- Holds the bearings on which a robot's head turns 45° to either side.
- Datum: the top face of a 4.76 mm plate with a 50.2 mm hole and four M4 threads on a 59 mm circle.
- The 30 mm spindle comes in from above, with its parts already on it: two 30 x 42 x 7 bearings 6 mm apart, and under them a circlip that sweeps 38.6 mm.
- A flat retainer ring, 2.3 mm thick, closes the bearings from above with the same four screws.
- A belt pulley turns from 12 mm above the plate. A sensor's nut limits the radius to 35 mm.
- Loads: a 2.5 kg head, 54 mm before the axis, and about 50 N of belt pull 18 mm above the plate.
- Indoors; 300 a year.

Both bearings must share one axis, so they sit in a single 42 mm bore, cut in one chucking from 6061 bar. The bore is 20 mm deep: two bearings and the 6 mm between them. Their top then lies nominally flush with the flange. Each bearing may be up to 0.12 mm under its width, so the two alone can leave 0.24 mm between the outer ring and the flat retainer. It doesn't clamp them, but keeps them from lifting out; the head's weight, about 25 N, holds them down.

At the bottom a lip of 2.5 mm carries the lower outer ring. Its 39.5 mm bore lets the circlip's lugs turn freely, so the spindle drops in as a finished unit.

The body is 50 mm across, a close fit in the plate, and leaves a 4 mm wall round the bearings. The flange is 68 mm across and 5 mm thick. With the retainer and button heads it ends at 9.5 mm, under the pulley.

The head gives 1.3 N·m and the belt 1.5 N·m about the lower bearing. Over 13 mm between centres that is about 215 N, light for this bearing size.

The model, in build123d:

```python
"""Pan housing."""

import math
from collections import namedtuple
from build123d import *

LEAD_IN = 0.5
CLEAR = {3: 3.4, 4: 4.5, 5: 5.5, 6: 6.6, 10: 10.5}
Bearing = namedtuple("Bearing", "bore outside width")
B6806 = Bearing(30, 42, 7)
PAN_BODY_D, PAN_FLANGE_D, PAN_FLANGE_T, PAN_PCD, PAN_LOW, PAN_SPACER, PAN_SHOULDER = 50, 68, 5, 59, -17.5, 6, 39.5
PAN_SEAT_Z = PAN_FLANGE_T - 2 * B6806.width - PAN_SPACER


def spot(at, out=(0, 0, 1), across=None):
    """A place on a face, with z pointing out of it."""
    return Location(Plane(at, x_dir=across, z_dir=out))


def flat(points, z=0, up=1):
    """Places on a level face."""
    return [spot((x, y, z), (0, 0, up), (1, 0, 0)) for x, y in points]


def polar(r, angle, centre=(0, 0)):
    return centre[0] + r * math.cos(math.radians(angle)), centre[1] + r * math.sin(math.radians(angle))


def circle_of(pcd, count, first=45, centre=(0, 0)):
    return [polar(pcd / 2, first + 360 * k / count, centre) for k in range(count)]


def holes(d, depth, places):
    """Round holes that go in from the places."""
    with Locations(*places):
        Cylinder(d / 2, depth, align=(Align.CENTER, Align.CENTER, Align.MAX), mode=Mode.SUBTRACT)


def stepped(start, *steps, bore=False, lead_in=LEAD_IN):
    """The (r, z) line of a shaft or bore from start through steps of (diameter, end), with a lead-in at each edge."""
    line, way = [], 1 if bore else -1
    for k, (d, end) in enumerate(steps):
        r, begin = d / 2, steps[k - 1][1] if k else start
        breaks = [min(lead_in, abs(steps[j][0] - d) / 4) * ((steps[j][0] - d) * way > 0) if 0 <= j < len(steps) else lead_in for j in (k - 1, k + 1)]
        line += [(r + way * breaks[0], begin), (r, begin + breaks[0])] if breaks[0] else [(r, begin)]
        line += [(r, end - breaks[1]), (r + way * breaks[1], end)] if breaks[1] else [(r, end)]
    return line


def turned(outside, inside=None, mode=Mode.ADD):
    """What lies between two (r, z) lines, revolved about z."""
    inside = inside or [(0, outside[0][1]), (0, outside[-1][1])]
    with BuildSketch(Plane.XZ) as section:
        Polygon(*outside, *inside[::-1], align=None)
    revolve(section.sketch, Axis.Z, mode=mode)


PAN_OUTSIDE = stepped(PAN_LOW, (PAN_BODY_D, 0), (PAN_FLANGE_D, PAN_FLANGE_T))
PAN_INSIDE = stepped(PAN_LOW, (PAN_SHOULDER, PAN_SEAT_Z), (B6806.outside, PAN_FLANGE_T), bore=True, lead_in=0.3)

with BuildPart() as housing:
    turned(PAN_OUTSIDE, PAN_INSIDE)
    holes(CLEAR[4], PAN_FLANGE_T, flat(circle_of(PAN_PCD, 4), PAN_FLANGE_T))

result = housing.part
```
